- This part clamps the hub of a flat spring to the head of a valve stem, so that the two move as one.
- Datum: the end face of the stem's head, z pointing along the stem.
- Stem head: 8.54 mm diameter from z = 0 to 4.8, where a 10 mm flange begins. A pocket 7.5 mm wide and 1 mm deep in the end face holds a rubber valve pad, which must not be squeezed.
- Spring: 0.3 mm thick, with an 8.6 mm hole, lying against the flange. Its flexing arms begin at 10.1 mm diameter and must stay free.
- Load: up to 15 N from the spring, pushing the part off the head, with small strokes all day.
- It sits in dry, clean nitrogen.
- Quantity: 1,500 a year.

A pressed ring needs no thread or weld beside the rubber. It is turned from 316L, which suits the gas.

The outside is 10 mm, to match the flange, so the spring's hub is held equally on both faces and the arms stay free. The ring is 3.5 mm high. Against the spring it ends 1 mm short of the head's face, level with the pocket's floor, so once home it does not squeeze the pocket's thin wall. On its way there it would squeeze a wall of the head's full 8.54 mm: the flange lets it on only from the pad's end, and its bore is 0.04 mm smaller. So the stem's designer is asked to turn the first 1 mm of the head down to 8.45 mm diameter. The ring then slides over the wall with 0.05 mm to spare, and grips only beyond it.

The bore is 8.5 mm on an 8.54 mm head. That stretches the 0.75 mm wall by 0.5%, past yield, so the ring grips at its yield stress whatever the exact fit. The grip is about 200 × 0.75 / 4.25 = 35 MPa. Over the 88 mm² that the chamfer leaves, with friction of 0.1, it holds some 310 N, against 15. A 0.2 mm chamfer in the leading end of the bore starts it straight.

The model, in OpenSCAD:

```openscad
// Hub ring. z = 0 is its end nearer the valve pad, 1 mm along the stem from the head's end face.

$fn = 96;

HEAD_D = 8.5;
HUB_RING_H = 3.5;
STEM_FLANGE_D = 10;
CHAMFER = 0.2;

// The ring's section, with the bore's top edge chamfered.
rotate_extrude()
    polygon([
        [HEAD_D / 2, 0],
        [STEM_FLANGE_D / 2, 0],
        [STEM_FLANGE_D / 2, HUB_RING_H],
        [HEAD_D / 2 + CHAMFER, HUB_RING_H],
        [HEAD_D / 2, HUB_RING_H - CHAMFER]
    ]);
```
